- This arm turns the film-pulling wheel of a tape feeder through a one-way clutch. A link cocks it, and a spring drives it back.
- Datum: the wheel axis; angles count anticlockwise from the rear.
- At the axis: a steel clutch sleeve with a 5.03 mm spigot, a 6 mm shoulder and a rim rolled over to 6.4 mm.
- At 22 mm and 68°: a riveted pin with a 2.5 mm neck. The link pulls on it with about 4 N, roughly 6 mm off the arm's face.
- At 18 mm and 185°: the hook of a spring of 0.5 mm wire. Its other end is fixed 31.2 mm forward of the axis and 51.8 mm above it. It pulls 3.1 N at rest and 5.7 N when cocked.
- Travel: 54° anticlockwise, five times a second.
- The film runs at 19.2 mm radius and needs more than 1.3 N throughout.
- Along the axis, 2 mm is free between the sleeve's shoulder and the casting, including the 0.4 mm rim.
- Needed: 3,000 a year.

Only 2 mm is free along the axis and the sleeve's rim takes 0.4 mm, so the arm is a flat 1.5 mm plate. Stainless 304, laser-cut with reamed pivot holes, needs no tooling and does not rust.

- **Two arms, 117° apart:** at rest the spring pulls almost square to its arm, with 17.8 mm of leverage: 3.1 × 17.8 / 19.2 = 2.9 N at the film. When cocked, the spring pulls 5.7 N but its leverage has shrunk to 13.6 mm, which gives 4.0 N. The film's pull thus changes less than the spring's.
- **Hub:** 14 mm across around the 5 mm hole. It gives the sleeve's shoulder and rolled rim a flat seat all round.
- **Arms:** 6 mm wide with round ends, which leaves 1.75 mm beside the 2.5 mm rivet hole and 2 mm beside the spring's hole. At the hub's edge the link's pull gives 4 × 15 / 9 = 7 MPa in the plate's plane. It also acts 6.75 mm from the plate's middle, which twists and bends the arm sideways and adds at most 4 × 6.75 / 2.25 = 12 MPa. The sum of 19 MPa is less than a tenth of the yield strength of 304, about 200 MPa.

The spring's hole is 2 mm, so the wire hook can swing in it.

The model, in CadQuery:

```python
"""Peel arm."""

import math

import cadquery as cq

STRIP = 1.5


def polar(radius, angle):
    return (
        radius * math.cos(math.radians(angle)),
        radius * math.sin(math.radians(angle)),
    )


# radius and angle about the pivot
PEEL_PIN = (22, 68)
PEEL_TAIL = (18, 185)

arm = cq.Workplane("XY").circle(7).extrude(STRIP)
for radius, angle in (PEEL_PIN, PEEL_TAIL):
    arm = (
        arm.pushPoints([polar(radius / 2, angle)])
        .slot2D(radius + 6, 6, angle)
        .extrude(STRIP)
    )

# Through holes along z.
for diameter, point in (
    (5, (0, 0)),
    (2.5, polar(*PEEL_PIN)),
    (2, polar(*PEEL_TAIL)),
):
    arm = arm.pushPoints([point]).circle(diameter / 2).cutBlind(STRIP)

result = arm
```
